- Job: tie the back wall of a sheet-metal machine cover to its side wall, at each of the two rear corners. The walls are not joined there and would spring apart when the cover is handled.
- Walls: 1.2 mm DC01 steel, at 90 degrees, powder-coated after all joining is done.
- Heights from the cover's lower edge: chassis flanges lie against the inside of both walls up to 12 mm. The bend to the roof begins at 97.6 mm.
- The part must stay inside the cover and leave the outside smooth.
- Load: knocks and hand pressure only.
- Indoors, dry.
- 3,000 a year.

The corner needs a stiff tie that can't be seen from outside, so I use a plain angle on the inner faces. It is the cover's own 1.2 mm DC01, laser-cut and bent once. It can then be spot-welded to both walls and coated with them. Pointed electrodes would dent the outside, so a broad, flat copper one goes there, and its faint marks are sanded flush before coating.

Each leg is 12 mm. The bend's outside radius is 2.4 mm, which leaves 9.6 mm of flat for the weld spots.

The angle is 79 mm long. Set 15 mm above the cover's lower edge, it clears the chassis flanges by 3 mm and ends at 94 mm, short of the roof bend. It therefore ties most of the open seam. With no holes and equal legs, the same piece fits both corners.

The model, in FreeCAD:

```python
"""Corner angle. z = 0 is its lower end, which sits 15 mm above the cover's lower edge.
CORNER_Z counts from the bench, 10 mm below that edge."""

import math
import FreeCAD as App
import Part
from FreeCAD import Vector

COVER_T = 1.2
BEND_R = 1.2
CORNER_LEG = 12
CORNER_Z = (25, 104)

c = BEND_R + COVER_T  # the bend's centre is at (c, c)


def bend(r):
    """The quarter circle of radius r about the bend's centre, on the side of the corner."""
    m = c - r * math.sqrt(0.5)
    return Part.Arc(Vector(c - r, c, 0), Vector(m, m, 0), Vector(c, c - r, 0)).toShape()


section = Part.Face(Part.Wire([
    Part.makeLine(Vector(0, CORNER_LEG, 0), Vector(0, c, 0)),
    bend(BEND_R + COVER_T),
    Part.makeLine(Vector(c, 0, 0), Vector(CORNER_LEG, 0, 0)),
    Part.makeLine(Vector(CORNER_LEG, 0, 0), Vector(CORNER_LEG, COVER_T, 0)),
    Part.makeLine(Vector(CORNER_LEG, COVER_T, 0), Vector(c, COVER_T, 0)),
    bend(BEND_R),
    Part.makeLine(Vector(COVER_T, c, 0), Vector(COVER_T, CORNER_LEG, 0)),
    Part.makeLine(Vector(COVER_T, CORNER_LEG, 0), Vector(0, CORNER_LEG, 0)),
]))
angle = section.extrude(Vector(0, 0, CORNER_Z[1] - CORNER_Z[0]))

result = angle
Part.show(result)
```
